Round the edge of a kettle's power base runs a visible band, trapped between two mouldings and wiped clean daily. Heights are from the table: the upper moulding's rim covers it at height 15 and the lower one's at height 3, both out to 70 mm radius, and the skirt inside it has a radius of 69.05 mm. At the back, an arch 10 mm wide and 10.5 mm high leads the cord out through the band and should also stop it from turning. It carries no load beyond handling, and 200,000 are needed a year.

The band only has to look good and stay round, so thin stainless 304 is enough. At 0.5 mm it lies flush with both rims at 70 mm radius and leaves 0.45 mm to the skirt, which takes up the scatter of a large moulding.

I roll it from strip, because drawing a ring 12 mm high would waste the whole middle of the blank. That leaves a seam to hide. The cord's notch is 11 mm wide and reaches height 11, clearing the arch by 0.5 mm at the sides and on top. I blank half of it into each end of the strip, so the ends meet above the notch and the weld is only 4 mm long, at the back. The notch's upper corners are rounded by 1 mm. Brushing afterwards dresses the weld and breaks the cut edges.

The model, in OpenSCAD:

```openscad
// Base band.

$fn = 360;

SHEET = 0.5;
BASE_R = 70;
BASE_LOW = 3;
BASE_HIGH = 15;
BUSH_W = 10;
BUSH_TOP = 10.5;
NOTCH_R = 1;

module band() {
    translate([0, 0, BASE_LOW])
        linear_extrude(BASE_HIGH - BASE_LOW)
            difference() {
                circle(BASE_R);
                circle(BASE_R - SHEET);
            }
}

// notch over the cord's arch
module notch() {
    translate([0, BASE_R + 1, 0])
        rotate([90, 0, 0])
            linear_extrude(BASE_R + 1)
                offset(r = NOTCH_R)
                    square([BUSH_W + 2 * SHEET - 2 * NOTCH_R,
                            2 * (BUSH_TOP + SHEET) - 2 * NOTCH_R], center = true);
}

difference() {
    band();
    notch();
}
```
